- Steers a drive wheel by walking round a fixed toothed ring, four turns to one.
- Datum: the shoulder of the reducer's output shaft, z upward.
- Shaft: 16 mm diameter, ends at z = 28, with a 5 mm key from 1.5 to 26.5 and an M5 thread in its end.
- Ring: 88 teeth, module 3, no profile shift, z = 10.5 to 28.5, axis 165 mm away.
- Two cams under the ring reach out to 140 mm from the ring's axis, at z = 7.5 to 10.5. The pinion passes them.
- A plate's top is at z = 6, with a 40 mm hole round the shaft. The vehicle's chassis is at z = 33.5.
- 54 Nm rated, 65 Nm peak, both ways, at up to 60 rpm.
- Open to dust, with greased teeth. 600 a year.

A 4:1 ratio on 88 teeth gives 22 teeth of module 3, and the 165 mm centres follow without a shift. The tip diameter is 72 mm, so the teeth would strike the cams if they ran the full height. They start at z = 12.5 instead, 2 mm above the cams. A slim 30 mm hub fills the space below; it passes the cams almost 10 mm away and fits in the plate's hole.

The face is 16 mm wide. At 65 Nm the tooth force is 65/0.033 = 1,970 N, which gives about 115 MPa at the roots with a form factor of 2.8. That is modest for 42CrMo4, and induction hardening protects the flanks from dust and reversals.

A through keyway carries the torque. The pinion is 28.5 mm long and stands 0.5 mm proud of the shaft, so a cap screwed to the shaft's end clamps the pinion and not the shaft.

The part in CadQuery (millimetres):

```python
"""Steering pinion."""

from math import acos, atan2, cos, degrees, hypot, pi, radians, sin, tan
import cadquery as cq


def polar(radius, angle):
    return (radius * cos(radians(angle)), radius * sin(radians(angle)))


def tip_radius(gear):
    return gear["module"] * (gear["teeth"] / 2 + 1 + gear["shift"])


KEYWAY = {4: (2.5, 1.8), 5: (3, 2.3), 6: (3.5, 2.8)}  # DIN 6885: depth in the shaft, in the hub
LEAD, EDGE = 0.5, 1  # lead-in chamfers; outer edges
PINION_TEETH = dict(module=3, teeth=22, shift=0, backlash=0.15)
PRESSURE_ANGLE, HOB_NOSE = 20, 0.3
REDUCER_SHAFT_D = 16
PINION_L, PINION_W, PINION_HUB_R, PINION_KEY = 28.5, 16, 15, (5, 25, 1.5)  # a key: wide, long, where it begins
PINION_PROFILE = [(REDUCER_SHAFT_D / 2, 0, LEAD), (PINION_HUB_R, 0, LEAD), (PINION_HUB_R, PINION_L - PINION_W), (tip_radius(PINION_TEETH), PINION_L - PINION_W, EDGE),
                  (tip_radius(PINION_TEETH), PINION_L, 1.5), (REDUCER_SHAFT_D / 2, PINION_L, LEAD)]


def corners(profile):
    """A profile with its chamfers cut."""
    points = []
    for before, (r, z, *size), after in zip(profile[-1:] + profile, profile, profile[1:] + profile[:1]):
        if not size:
            points.append((r, z))
            continue
        for other in (before, after):
            share = size[0] / hypot(other[0] - r, other[1] - z)
            points.append((r + (other[0] - r) * share, z + (other[1] - z) * share))
    return points


def keyway(diameter, width, start, end):
    """A DIN 6885 keyway through a hub, on its +x side."""
    return (
        cq.Workplane("XY", origin=(0, 0, start))
        .box(diameter / 2 + KEYWAY[width][1], width, end - start, centered=(False, True, False))
    )


def flank(gear, tip, nose):
    """(radius, angle from the tooth's middle) up one flank: the root that a rack with that nose radius generates, then the involute."""
    module, pressure = gear["module"], radians(PRESSURE_ANGLE)
    pitch_r, half = module * gear["teeth"] / 2, (module * (pi / 2 + 2 * gear["shift"] * tan(pressure)) - gear["backlash"]) / 2
    base, depth = pitch_r * cos(pressure), module * (1.25 - gear["shift"]) - nose
    points = []
    for normal in (pi / 2, pi / 4, pressure):
        x, y = depth / tan(normal) + nose * cos(normal), pitch_r - depth - nose * sin(normal)
        points.append((hypot(x, y), degrees((depth / tan(normal) + half + depth * tan(pressure) + nose / cos(pressure)) / pitch_r - atan2(x, y))))
    for r in [points[-1][0] + (tip - points[-1][0]) * share for share in (0.12, 0.33, 0.65, 1)]:
        points.append((r, degrees(half / pitch_r + tan(pressure) - pressure - tan(acos(base / r)) + acos(base / r))))
    return points


def gear_outline(gear, tip, z):
    """Involute teeth out to that radius, the first on +x, drawn at that height."""
    side, step = flank(gear, tip, HOB_NOSE * gear["module"]), 360 / gear["teeth"]
    (root, foot), (_, top) = side[0], side[-1]
    rising = [(r, -angle) for r, angle in side]
    falling = side[::-1]
    outline = cq.Workplane("XY", origin=(0, 0, z)).moveTo(*polar(root, -foot))
    for tooth in range(gear["teeth"]):
        middle = tooth * step
        if tooth:
            outline = outline.lineTo(*polar(root, middle - foot))
        for way in (rising, falling):
            if way is falling:
                outline = outline.lineTo(*polar(tip, middle + top))
            for k in range(0, len(way) - 1, 2):
                through, end = [polar(r, middle + angle) for r, angle in way[k + 1:k + 3]]
                outline = outline.threePointArc(through, end)
    return outline.close()


def teeth(gear, profile):
    """The toothed bar that cuts the teeth in a blank of that profile."""
    ends = [corner[1] for corner in profile]
    outline = gear_outline(gear, tip_radius(gear) + 0.2, min(ends) - EDGE)
    return outline.extrude(max(ends) - min(ends) + 2 * EDGE)


pinion = (
    cq.Workplane("XZ")
    .polyline(corners(PINION_PROFILE))
    .close()
    .revolve(360, (0, 0, 0), (0, 1, 0))
    .cut(keyway(REDUCER_SHAFT_D, PINION_KEY[0], 0, PINION_L))
    .intersect(teeth(PINION_TEETH, PINION_PROFILE))
)

result = pinion
```
